Needed: the upper lid of a spring can that balances a robot arm. It ties the can to the eye it hangs from.

Datum is the eye's centre, measured downward. The eye's steel shank is 44 mm thick down to 85, then 31.7 mm down to 110, and will be welded in. The can is a tube, 203 outside and 191.4 inside. Its end lies at 74, with eight 10.5 mm radial holes at 88. Inside, the piston's rim rises to 104. Within the rim is a cup 76 mm wide, where a screw head rises to 115.

The springs pull with 14.4 kN. While the can is fitted to the robot, two M12 jack screws must reach the piston's rim, 68 mm from the axis, to hold the springs. Afterwards the can has to breathe as the piston moves, in dusty air. We build 400 a year.

Nearly everything here is round about one axis, so I turn it from S355 bar, which also welds to the eye.

A spigot 191 mm across reaches from the tube's end at 74 down to 100, 4 mm above the piston's rim. Eight radial M10 threads, 22 deep, meet the tube's holes. Each screw takes about 1.8 kN.

The eye's shank needs more length than the disc offers. A hub 72 mm across therefore runs on to 110. It dips into the piston's cup with 2 mm all round and stops 5 mm above the screw head. The stepped socket, 44.3 and 32 mm, locates the shank over 48 mm before it is welded.

Two M12 threads go right through at radius 68. They take the jack screws during fitting. Later the same threads hold breather filters, so no further holes are needed.

CAD program (FreeCAD, mm):

```python
"""Balancer lid. The origin is the eye's centre and Z points up, so the brief's depths are negative here."""

import math
import FreeCAD as App
import Part
from FreeCAD import Vector

Z = Vector(0, 0, 1)


def polar(radius, angle):
    return radius * math.cos(math.radians(angle)), radius * math.sin(math.radians(angle))


def ring(radius, count, start=0):
    return [polar(radius, start + 360 * k / count) for k in range(count)]


PITCH = {3: 0.5, 4: 0.7, 5: 0.8, 6: 1, 8: 1.25, 10: 1.5, 12: 1.75, 16: 2, 20: 2.5, 24: 3}
POINT = 140  # of the carbide drills
EYE_NECK = (44, 85)
EYE_SPIGOT = (31.7, 110)
BALANCER_TUBE = (203, 5.8)
BALANCER_Z = (-740, -74)
BALANCER_HEAD = -62
BALANCER_SCREW_Z, BALANCER_SCREW_COUNT = -88, 8
CLEAR = 1  # how far the cutting tools stand out of open ends


def turned(profile):
    """A profile of (radius, height), revolved."""
    points = [Vector(r, 0, z) for r, z in profile]
    face = Part.Face(Part.makePolygon(points + points[:1]))
    return face.revolve(Vector(0, 0, 0), Z, 360)


def pilot_hole(d, depth):
    """Diameter and depth of the drilled hole under a tap."""
    return round(d - PITCH[d] + 0.01, 1), depth + 3 * PITCH[d]


def tapped(at, way, d, depth, through=False):
    """The material removed by a tapped hole whose mouth is at at and looks along way."""
    inward = way * -1
    start = at + way * CLEAR
    if through:
        return Part.makeCylinder(d / 2, depth + 2 * CLEAR, start, inward)
    pilot_d, pilot_depth = pilot_hole(d, depth)
    thread = Part.makeCylinder(d / 2, depth + CLEAR, start, inward)
    pilot = Part.makeCylinder(pilot_d / 2, pilot_depth - depth, at + inward * depth, inward)
    tip_height = pilot_d / 2 / math.tan(math.radians(POINT / 2))
    tip = Part.makeCone(pilot_d / 2, 0, tip_height, at + inward * pilot_depth, inward)
    return thread.multiFuse([pilot, tip]).removeSplitter()


def eye_socket(mouth, way):
    """The stepped hole that takes a rod eye's shank, from its mouth on; way is 1 if the shank points up."""
    neck, spigot = EYE_NECK[0] / 2 + 0.15, EYE_SPIGOT[0] / 2 + 0.15
    return [(neck, mouth), (neck, way * EYE_NECK[1]), (spigot, way * EYE_NECK[1]), (spigot, way * EYE_SPIGOT[1])]


BALANCER_R, BALANCER_IN = BALANCER_TUBE[0] / 2, BALANCER_TUBE[0] / 2 - BALANCER_TUBE[1] - 0.2
BALANCER_WAYS = [Vector(x, y, 0) for x, y in ring(1, BALANCER_SCREW_COUNT, 22.5)]
BALANCER_LID = [*eye_socket(BALANCER_HEAD, -1), (36, -EYE_SPIGOT[1]), (36, -100), (BALANCER_IN - 1, -100), (BALANCER_IN, -99), (BALANCER_IN, BALANCER_Z[1]), (BALANCER_R, BALANCER_Z[1]),
                (BALANCER_R, BALANCER_HEAD - 4), (BALANCER_R - 4, BALANCER_HEAD)]
BREATHERS = ring(68, 2)
BALANCER_LID_HOLES = [*[tapped(way * BALANCER_IN + Z * BALANCER_SCREW_Z, way, 10, 22) for way in BALANCER_WAYS],
                      *[tapped(Vector(x, y, BALANCER_HEAD), Z, 12, BALANCER_HEAD + 100, True) for x, y in BREATHERS]]

result = turned(BALANCER_LID).cut(BALANCER_LID_HOLES)
Part.show(result)
```
